The flat sides of a curved track's web are in plain view and should look dark and wipe clean. Line them, one piece per side.

Each web side is a flat arc between flanges at radii of 566 and 620 mm, from -55 to 39 degrees, in 5 mm thick aluminium. Rollers pass along it. The heads of their screws, 14 mm across, run on radii of 580 and 606 mm, only 2.1 mm above the bare web. The lining mustn't peel, even at its ends, under hospital cleaners. We'll use 200 a year.

Clearance decides the thickness. With 2.1 mm under the passing screw heads, a 1 mm lining leaves 1.1. I choose EPDM sheet, which stands cleaners and is dark throughout, so scratches don't show. It's laser-cut flat to the arc and needs no forming, because the web is flat.

It covers radii from 567 to 619 mm, 1 mm short of each flange, so the edges don't ride up the corners. In angle it runs from -54 to 38 degrees, and so stops 1 degree, about 10 mm, short of each end of the web. A start at -45 would leave the web's first 10 degrees, about 103 mm, bare in plain view. The screw at that end sits at -53.4 degrees, and I ask the track's designer for its M3 thread there, in both sides of the web.

Glue holds the area, and an M3 screw through a 3.4 mm hole pins each end, 0.6 degrees in, where peeling would start. Both sit at a radius of 593 mm. The roller screws' heads sweep up to 587 and from 599, so the small button heads, 5.7 mm across, stand in the lane between them.

CAD program (build123d, mm):

```python
"""Dark strip."""

import math
from build123d import *

RAIL_IN = 555
RAIL_OUT = 631
FLANGE_T = 11
DARK_STRIP = (-54, 38)
STRIP_SCREW_IN = 0.6
WIRE_RADII = (RAIL_IN, RAIL_IN + FLANGE_T, RAIL_OUT - FLANGE_T, RAIL_OUT)
MIN = Align.MIN
MID = Align.CENTER
CUT = Mode.SUBTRACT
CLEAR = {3: 3.4, 4: 4.5, 5: 5.5, 6: 6.6, 8: 9, 10: 11, 12: 13.5, 16: 17.5}
POINT = 0.3  # height of a 118 degree drill point, in diameters
Z = Vector(0, 0, 1)


def sin(angle):
    return math.sin(math.radians(angle))


def cos(angle):
    return math.cos(math.radians(angle))


def polar(radius, angle):
    return radius * cos(angle), radius * sin(angle)


def facing(point, way):
    """A place at the point whose z looks that way."""
    return Plane(point, z_dir=way).location


def rod(points, way, d, length, mode=Mode.ADD):
    """Cylinders that run that way from the points."""
    with Locations(*[facing(p, way) for p in points]):
        Cylinder(d / 2, length, align=(MID, MID, MIN), mode=mode)


def drill(points, way, d, depth, blind=False):
    """Holes from the points, that way; a blind one ends in the drill's point."""
    rod([Vector(p) - Vector(way) * 0.5 for p in points], way, d, depth + (0.5 if blind else 1), CUT)
    if blind:
        with Locations(*[facing(Vector(p) + Vector(way) * depth, way) for p in points]):
            Cone(d / 2, 0, POINT * d, align=(MID, MID, MIN), mode=CUT)


def outline(points, plane=Plane.XY, radius=0):
    with BuildSketch(plane) as sketch:
        with BuildLine():
            Polyline(*points, close=True)
        make_face()
        if radius:
            fillet(sketch.vertices(), radius)
    return sketch.sketch


def sweep_about_z(section, span, mode=Mode.ADD):
    """An arc about z, between two angles, of a (radius, z) section."""
    revolve(outline(section, Plane.XZ.rotated((0, 0, span[0]))), Axis.Z, span[1] - span[0], mode=mode)


def level(points, z):
    return [(x, y, z) for x, y in points]


STRIP_SCREWS = [polar((RAIL_IN + RAIL_OUT) / 2, a) for a in (DARK_STRIP[0] + STRIP_SCREW_IN, DARK_STRIP[1] - STRIP_SCREW_IN)]

with BuildPart() as part:
    sweep_about_z([(WIRE_RADII[1] + 1, 0), (WIRE_RADII[2] - 1, 0), (WIRE_RADII[2] - 1, 1), (WIRE_RADII[1] + 1, 1)], DARK_STRIP)
    drill(level(STRIP_SCREWS, 0), Z, CLEAR[3], 1)

result = part.part
```
